- Four of these hold a control box of about 25 kg on the outside of a cart.
- Datum: the outer face of the cart's side plate, 4.76 mild steel. The deck above overhangs it by 12.
- The box's back must stand 37 out from that face, so that it clears the deck's edge.
- Each M10 x 30 cap screw passes a 2 washer, a 9.53 plate and the box's 1.52 back before it reaches this part.
- The box is taken off for repair now and then; the side plate's inner face is reached only from under the cart.
- A person may lean on the box: allow 1 kN more, downward.
- Quantity: 80 a year.

The side plate is too thin for a good M10 thread, only three turns, and a nut behind it would have to be held from under the cart. So the thread goes into a solid boss, welded to the outer face.

The boss is 30 round and 37 long, which sets the distance to the box by itself. It leaves 10 of steel round the thread and a broad ring for the fillet weld. Box and person together bring about 310 N to each boss. On a lever of 37 that is 11.5 N m, only 4 MPa at the root, so the weld and the thread decide the diameter, not the load.

The screw enters by 17. The thread is 22 deep and the drill's full diameter goes to 28, which leaves the welded end solid.

Turning from S235 bar gives square ends and the 0.5 chamfer. The steel welds well to the side plate. The thread is masked for painting.

The part in FreeCAD (millimetres):

```python
"""Box boss. The box's back lies on z = 0; the welded end, on the side plate's outer face, is at z = -37."""

import FreeCAD as App
import Part
from FreeCAD import Vector

LEAD_IN = 0.5
OVERHANG = 12
BOX_AT = (-25, -450, 240)
BOSS_D = 30
BOSS_TAP = 22
STAND_OFF = OVERHANG - BOX_AT[0]


def half_section(*points):
    """A profile of (radius, z) to revolve about Z."""
    corners = [Vector(r, 0, z) for r, z in points]
    return Part.Face(Part.makePolygon(corners + corners[:1]))


boss = Part.makeCylinder(BOSS_D / 2, STAND_OFF, Vector(0, 0, -STAND_OFF))
boss = boss.makeChamfer(LEAD_IN, [e for e in boss.Edges if e.CenterOfMass.z > -LEAD_IN])
boss = boss.cut(Part.makeCylinder(5, BOSS_TAP, Vector(0, 0, -BOSS_TAP)))
drilling = half_section((0, 0), (0, -BOSS_TAP - 8.5), (4.25, -BOSS_TAP - 6), (4.25, 0))
boss = boss.cut(drilling.revolve(Vector(0, 0, 0), Vector(0, 0, 1), 360))

result = boss
Part.show(result)
```
